An upright carrier is wanted for the air valve and regulator of a robot's gripper, which together weigh 0.44 kg. It stands on the gripper's frame against the flat side of a central riser. Measured from the riser's centre line and up from the frame, two M6 screws enter the riser at 0, 18 and 0, 52. The valve takes M6 screws at 108, 30 and 108, 54, the regulator at 64, 54 and 64, 70, and a hose saddle M5 screws at 75, 70 and 105, 70. Two M4 screws come up through the frame at -66 and 110, 4 mm from the riser's face. A plate lies 118 mm above the frame. Damp and dusty; 200 a year.

All the fittings share one upright plane, so this is a flat plate of stainless 304, laser-cut and tumbled. The valve gear weighs little even in a hard stop; the threads set the thickness.

The frame's M4 screws enter the lower edge, and 8 mm leaves 2 mm of metal on each side of them. The saddle's M5 threads go right through and get ten turns. Valve and regulator have their own threads, so they need only clearance holes, the regulator's with counterbores. The saddle is 42 mm long, and on a plain hole its end would touch the 10 mm head of the regulator's upper screw, with no gap. In a counterbore 6.5 mm deep the 6 mm head lies 0.5 mm below the face that the saddle stands on. The 1.5 mm of plate left under the head is clamped straight against the regulator. Both of the regulator's holes are alike, so that both take an M6 x 10, which enters it by 8.5 mm; an M6 x 16 would bottom in its 12 mm thread.

The plate runs from 80 mm on one side of the riser to 126 on the other, which takes in both foot screws. It is 88 mm high at the regulator, and so stays 30 mm under the plate above. The valve may overhang the end, since both its screws lie inside the outline. On the short side the top slopes down to 26 mm at the end.

CAD program (FreeCAD, mm):

```python
"""Brace, drawn lying: X runs from the riser's centre line, Y up from the frame, and Z out from the riser's face."""

import math
import FreeCAD as App
import Part
from FreeCAD import Vector

UP = Vector(0, 0, 1)
CLEARANCE = {3: 3.4, 4: 4.5, 5: 5.5, 6: 6.6, 8: 9, 10: 11, 12: 13.5, 16: 17.5}
COUNTERBORE = {4: 8, 5: 9.5, 6: 11, 8: 14, 10: 18, 12: 20, 16: 26}

WRAPPED = 18

BRACE_THICK = 8
BRACE_OUTLINE = ((-80, 0), (126, 0), (126, 58, 6), (96, 88, 6), (44, 88, 6), (28, 73), (-42, 73, 4), (-80, 26, 4))
BRACE_BOLTS = (Vector(0, 18, 0), Vector(0, 52, 0))
BRACE_FOOT_BOLTS = tuple(Vector(x, 0, BRACE_THICK / 2) for x in (-66, 110))
VALVE_AT = Vector(122, 42, 0)
REGULATOR_AT = Vector(64, 62, 0)
VALVE_BOLTS = (Vector(-14, -12, 0), Vector(-14, 12, 0))
REGULATOR_WEB = 1.5  # left under the heads of the regulator's M6 x 10 screws, which are sunk to clear the saddle's end
REGULATOR_BOLTS = (Vector(0, -8, 0), Vector(0, 8, 0))
BRACE_CLAMP = Vector(90, 70, 0)
CLAMP_BOLTS = (Vector(WRAPPED / 2 + 6, 0, 0), Vector(-WRAPPED / 2 - 6, 0, 0))


def outline(points):
    """A polygon of (x, y) or (x, y, corner radius)."""
    p = [Vector(c[0], c[1], 0) for c in points]
    bends, edges = [], []
    for i, b in enumerate(p):
        r = sum(points[i][2:])
        if not r:
            bends.append((b,))
            continue
        u = (p[i - 1] - b).normalize()
        v = (p[(i + 1) % len(p)] - b).normalize()
        half = u.getAngle(v) / 2
        middle = (u + v).normalize()
        bends.append((b + u * (r / math.tan(half)), b + middle * (r * (1 / math.sin(half) - 1)), b + v * (r / math.tan(half))))
    for bend, following in zip(bends, bends[1:] + bends[:1]):
        if len(bend) == 3:
            edges.append(Part.Arc(*bend).toShape())
        edges.append(Part.LineSegment(bend[-1], following[0]).toShape())
    return Part.Face(Part.Wire(edges))


def bore(d, at, z0=-1, z1=BRACE_THICK + 1):
    return Part.makeCylinder(d / 2, z1 - z0, at + UP * z0, UP)


holes = [bore(CLEARANCE[6], p) for p in BRACE_BOLTS]
holes += [bore(5, BRACE_CLAMP + p) for p in CLAMP_BOLTS]
holes += [bore(CLEARANCE[6], VALVE_AT + p) for p in VALVE_BOLTS]
for p in REGULATOR_BOLTS:
    holes.append(bore(CLEARANCE[6], REGULATOR_AT + p))
    holes.append(bore(COUNTERBORE[6], REGULATOR_AT + p, REGULATOR_WEB))
holes += [Part.makeCylinder(4 / 2, 12 + 1, p - Vector(0, 1, 0), Vector(0, 1, 0)) for p in BRACE_FOOT_BOLTS]

brace = outline(BRACE_OUTLINE).extrude(UP * BRACE_THICK)
for hole in holes:
    brace = brace.cut(hole)

result = brace.removeSplitter()
Part.show(result)
```
